- Middle gear of a small reducer: 4:1 in from a motor, and a 10-tooth pinion out for another 4:1.
- Datum: a fixed upright 2 mm pin, and the seat round it at height 0.
- Input: an acetal pinion with 10 teeth, module 0.6, 20 degrees, shift +0.4, tip circle 7.6 mm. Its axis is level, crosses the pin's axis at height 9.5, and the teeth span 10 to 14.5 mm from it.
- Output: an acetal spur gear with 40 teeth and shift -0.4, 15 mm away on the other side, at heights 0.5 to 3.5.
- That gear's 2 mm shaft runs on upward past this part.
- A fixed rest stands at height 3.9, 12.5 mm from the pin, under the input pinion.
- The ceiling over the pin is at 8.3.
- 1,500 rpm; 16 mN m with the motor stalled. Greased.
- Quantity: 200,000 a year.

Both neighbours are acetal, so I mould this one in nylon: unlike plastics wear each other less. It is a single piece, which leaves no joint to carry the torque.

The lower pinion has ten teeth, shifted by 0.4 against undercut, and is 4 mm long, so it overlaps the 3 mm output gear by 0.5 mm at each end. Above it a disc 27 mm across carries 40 crown teeth. The disc clears the output gear by 0.5 mm below, and that gear's shaft by 0.5 mm at its edge.

The crown teeth run from 11.7 to 13.25 mm radius. Inside 11.3 mm the input pinion has no involute to mesh with, and further out the tips grow thin. Their roots are at 5.55 mm, 0.15 mm clear of the pinion's tips.

The input pinion pushes down on one side. The disc's underside is 0.1 mm above the rest, so it can't tip far. The bore is 2.1 mm, and the hub ends 0.4 mm under the ceiling.

CAD program (CadQuery, mm):

```python
"""Compound gear."""

import math
import cadquery as cq

DRAFT = 1.0
GEAR_PLAY = 0.1
LEAD_IN = 0.3
MODULE, PRESSURE_ANGLE, SHIFT, TOOTH_THINNING = 0.6, 20, 0.4, 0.04
PINION_TEETH = 10
COMPOUND_TEETH = 40
PINION_TIP_D = 7.6
CROWN_ROOT, CROWN_TOOTH_H, CROWN_BACKLASH = 3.95, 1.3, 0.08  # the root lies this far from the pinion's axis
COMPOUND_FACE = (11.7, 13.3)
CROWN_RIM = 0.2  # of the disc, beyond the teeth
SHAFT_D = 2
OUTPUT_HUB_D = 5.2
COMPOUND_Z, COMPOUND_PINION_WIDTH, COMPOUND_LENGTH = 39, 4, 7.9
MOTOR_Z = 48.5


def polar(radius, angle):
    return radius * math.cos(math.radians(angle)), radius * math.sin(math.radians(angle))


def level(z):
    return cq.Workplane("XY", origin=(0, 0, z))


def turned(*corners):
    """A half section through corners (r, z), revolved about the Z axis."""
    return cq.Workplane("XZ").polyline(corners).close().revolve(360, (0, 0, 0), (0, 1, 0))


def involute(angle):
    return math.tan(angle) - angle


def half_tooth(teeth, shift, radius):
    """Half the angle that an involute tooth takes at that radius, in radians."""
    pitch_r, pressure = MODULE * teeth / 2, math.radians(PRESSURE_ANGLE)
    thickness = MODULE * (math.pi / 2 + 2 * shift * math.tan(pressure)) - TOOTH_THINNING
    return thickness / (2 * pitch_r) + involute(pressure) - involute(math.acos(min(1, pitch_r * math.cos(pressure) / radius)))


def spur_outline(teeth, shift, tip_d, z):
    """An involute wheel with a tooth on +X."""
    root_r, tip_r = MODULE * (teeth / 2 - 1.25 + shift), tip_d / 2
    start_r = max(root_r, MODULE * teeth / 2 * math.cos(math.radians(PRESSURE_ANGLE)))
    middle_r = start_r + 0.4 * (tip_r - start_r)

    def flank(middle, side, r):
        return polar(r, middle + side * math.degrees(half_tooth(teeth, shift, r)))

    wheel = level(z).moveTo(*flank(0, -1, root_r))
    for k in range(teeth):
        middle, following = 360 * k / teeth, 360 * (k + 1) / teeth
        if start_r > root_r:
            wheel = wheel.lineTo(*flank(middle, -1, start_r))
        wheel = (
            wheel.threePointArc(flank(middle, -1, middle_r), flank(middle, -1, tip_r))
            .threePointArc(polar(tip_r, middle), flank(middle, 1, tip_r))
            .threePointArc(flank(middle, 1, middle_r), flank(middle, 1, start_r))
        )
        if start_r > root_r:
            wheel = wheel.lineTo(*flank(middle, 1, root_r))
        wheel = wheel.threePointArc(polar(root_r, (middle + following) / 2), flank(following, -1, root_r))
    return wheel.close()


def crown_tooth(teeth, face):
    """One face-gear tooth on +X, standing on z = 0: at each radius it is the rack that rolls on the pinion there."""
    base_r = MODULE * PINION_TEETH / 2 * math.cos(math.radians(PRESSURE_ANGLE))
    sections = []
    for radius in (face[0], sum(face) / 2, face[1] - 0.05):
        rolling_r = radius * PINION_TEETH / teeth
        slope = math.tan(math.acos(base_r / rolling_r))
        half = rolling_r * (math.pi / PINION_TEETH - half_tooth(PINION_TEETH, SHIFT, rolling_r)) - CROWN_BACKLASH / 2
        foot, tip = half + (CROWN_ROOT - rolling_r) * slope, half + (CROWN_ROOT - rolling_r - CROWN_TOOTH_H) * slope
        corners = [(-foot, 0), (foot, 0), (tip, CROWN_TOOTH_H), (-tip, CROWN_TOOTH_H)]
        sections.append(cq.Wire.makePolygon([cq.Vector(radius, y, z) for y, z in corners], close=True))
    return cq.Solid.makeLoft(sections)


def bore(diameter, from_z, to_z):
    """A through bore on the Z axis, with a lead-in at both ends."""
    r = diameter / 2
    return turned((0, from_z), (r + LEAD_IN, from_z), (r, from_z + LEAD_IN), (r, to_z - LEAD_IN), (r + LEAD_IN, to_z), (0, to_z))


COMPOUND_ROOT = MOTOR_Z - CROWN_ROOT - COMPOUND_Z

tooth = crown_tooth(COMPOUND_TEETH, COMPOUND_FACE)
teeth = (
    level(COMPOUND_ROOT)
    .polarArray(0, 180 / COMPOUND_TEETH, 360, COMPOUND_TEETH)
    .eachpoint(lambda loc: tooth.moved(loc))
)
disc = (
    level(COMPOUND_PINION_WIDTH)
    .circle(COMPOUND_FACE[1] + CROWN_RIM)
    .extrude(COMPOUND_ROOT - COMPOUND_PINION_WIDTH)
)
hub_r = OUTPUT_HUB_D / 2
hub_foot_r = hub_r + (COMPOUND_LENGTH - COMPOUND_ROOT) * math.tan(math.radians(DRAFT))
hub = turned((0, COMPOUND_ROOT), (hub_foot_r, COMPOUND_ROOT), (hub_r, COMPOUND_LENGTH), (0, COMPOUND_LENGTH))

result = (
    spur_outline(PINION_TEETH, SHIFT, PINION_TIP_D, 0)
    .extrude(COMPOUND_PINION_WIDTH)
    .union(disc)
    .union(hub)
    .union(teeth)
    .cut(bore(SHAFT_D + GEAR_PLAY, 0, COMPOUND_LENGTH))
)
```
